Two joystick stands of a table-top toy are centred 210 mm apart, and this bar ties them together. It also stores the toy's adjusting tool, upright in its middle. Measured from the bar's middle and the table, each stand has a mouth that begins 45 mm out, 22.4 mm wide. Inside are two screw bosses with their faces 4.6 mm up, 60.5 mm out and 7.5 mm each side of the centre line, for 2.3 mm screws driven from below. The tool is a hexagon 22 mm across flats whose foot stands 9 mm up; a round nose of 6.3 mm reaches from there down to 2 mm. A hard sideways push on a stick puts about 14 N along the bar. It is used indoors, and 50,000 are made yearly.

The load is small: 14 N on a tongue with about 25 mm² left between its screw holes is 0.6 MPa. The shape follows the fit and the mould. ABS, injection moulded as an open shell with walls of about 1.8 mm, is stiff enough and light.

The body is 89.6 mm long, which leaves 0.2 mm at each mouth, and 22 mm wide with a half-round crown along its top. At each end a 1.6 mm tongue runs under the stand's bosses, from 3 to 4.6 mm above the table. The heads of the screws then have room beneath it.

The middle swells into a hexagon cup, 23 mm across flats inside and 4 mm deep, so the tool drops in with 0.5 mm a side and can't turn. An 8 mm hole in its floor lets the nose through. Everything opens up or down, so the mould has two halves, and its parting line steps up under the tongues.

The part in FreeCAD (millimetres):

```python
"""Crossbar. Along x, with the socket for the adjusting tool in its middle."""

import math
import FreeCAD as App
import Part
from FreeCAD import Vector

WALL = 1.8
DRAFT = 1
PLAY = 0.2
SCREW_HOLE = 2.6
SPAN = 210
TONGUE_Z = 3
TONGUE_TOP = 4.6
BAR_HALF, BAR_END, BAR_SCREW_R, BAR_SCREW_Y, BAR_CROWN_Z = 11, 45, 44.5, 7.5, 6.5
TOOL_Z = 9


def sin(angle):
    return math.sin(math.radians(angle))


def cos(angle):
    return math.cos(math.radians(angle))


def tan(angle):
    return math.tan(math.radians(angle))


def polar(radius, angle):
    return radius * cos(angle), radius * sin(angle)


def outline(corners, z, inset=0.0):
    """A closed line at height z through counterclockwise corners (x, y, radius), set in by inset."""
    spots = [Vector(x, y, z) for x, y, _ in corners]
    turns = []
    for k, spot in enumerate(spots):
        come = (spot - spots[k - 1]).normalize()
        go = (spots[(k + 1) % len(spots)] - spot).normalize()
        bend = come.getAngle(go)
        spot = spot + Vector(-come.y - go.y, come.x + go.x, 0) * (inset / (1 + come.dot(go)))
        radius = corners[k][2] - inset if corners[k][2] else 0
        lead = radius * math.tan(bend / 2)
        crown = spot + (go - come).normalize() * (radius / math.cos(bend / 2) - radius) if radius else None
        turns.append((spot - come * lead, crown, spot + go * lead))
    edges = []
    for (start, crown, end), after in zip(turns, turns[1:] + turns[:1]):
        if crown is not None:
            edges.append(Part.Arc(start, crown, end).toShape())
        edges.append(Part.LineSegment(end, after[0]).toShape())
    return Part.Wire(edges)


def rect(x0, x1, y0, y1, radius=0):
    return [(x0, y0, radius), (x1, y0, radius), (x1, y1, radius), (x0, y1, radius)]


def hexagon(half_flats, radius=0):
    return [(*polar(half_flats / cos(30), 60 * k), radius) for k in range(6)]


def prism(corners, z0, z1, draft=DRAFT):
    """An outline drawn from z0 to z1, narrowing by the draft."""
    return Part.makeLoft([outline(corners, z0), outline(corners, z1, (z1 - z0) * tan(draft))], True, True)


def crowned(corners, z0, z1, lean, radius):
    """A prism whose far edge is rounded."""
    solid = prism(corners, z0, z1, lean)
    return solid.makeFillet(radius, [e for e in solid.Edges if abs(e.CenterOfMass.z - z1) < 0.01])


def half_round(radius, x0, x1, draft=DRAFT):
    """The crown of the crossbar, along x, with drafted ends."""
    rod = Part.makeCylinder(radius, x1 - x0 + 2)
    rod.Placement = App.Placement(Vector(x0 - 1, 0, BAR_CROWN_Z - 0.5), App.Rotation(Vector(0, 1, 0), 90))
    return rod.common(prism(rect(x0, x1, -9, 9), BAR_CROWN_Z - 0.3, 14, draft))


def both_ends(shape):
    return [shape.rotated(Vector(0, 0, 0), Vector(0, 0, 1), angle) for angle in (0, 180)]


end, reach = BAR_END - PLAY, SPAN / 2 - BAR_SCREW_R

bar = crowned(rect(-end, end, -BAR_HALF, BAR_HALF, 1.5), 0, BAR_CROWN_Z + 0.5, 2, 1)
bar = bar.fuse(half_round(4.6, 0.3 - end, end - 0.3)).removeSplitter()
bar = bar.fuse(crowned(hexagon(13.4, 3), 0, TOOL_Z + 4, 2, 0.6)).removeSplitter()
bar = bar.cut(prism(rect(WALL - end, end - WALL, WALL - BAR_HALF, BAR_HALF - WALL), 0, BAR_CROWN_Z + 0.5 - WALL, 2))
for x0, x1 in ((WALL - end + 0.3, -15.5), (15.5, end - WALL - 0.3)):
    bar = bar.cut(half_round(2.8, x0, x1))
    bar = bar.cut(prism(rect(x0 - 0.05, x1 + 0.05, -2.85, 2.85), 4, BAR_CROWN_Z - 0.3))
bar = bar.cut(prism(hexagon(13.4 - WALL, 1.5), 0, TOOL_Z - WALL, 2))
bar = bar.cut(prism(hexagon(11.5, 1.5), TOOL_Z, TOOL_Z + 4, -DRAFT))
bar = bar.cut(Part.makeCylinder(4, WALL, Vector(0, 0, TOOL_Z - WALL)))

tongue = prism(rect(end - 1.2, reach + 3.3, 0.5 - BAR_HALF, BAR_HALF - 0.5, 1), TONGUE_Z, TONGUE_TOP, 0)
for shape in both_ends(tongue):
    bar = bar.fuse(shape).removeSplitter()
gap = prism(rect(end - 2.5, end + 1, -BAR_HALF - 1, BAR_HALF + 1), -0.1, TONGUE_Z)
for shape in both_ends(gap):
    bar = bar.cut(shape)
for y in (-BAR_SCREW_Y, BAR_SCREW_Y):
    hole = Part.makeCylinder(SCREW_HOLE / 2, TONGUE_TOP - TONGUE_Z, Vector(reach, y, TONGUE_Z))
    for shape in both_ends(hole):
        bar = bar.cut(shape)

result = bar.removeSplitter()
Part.show(result)
```
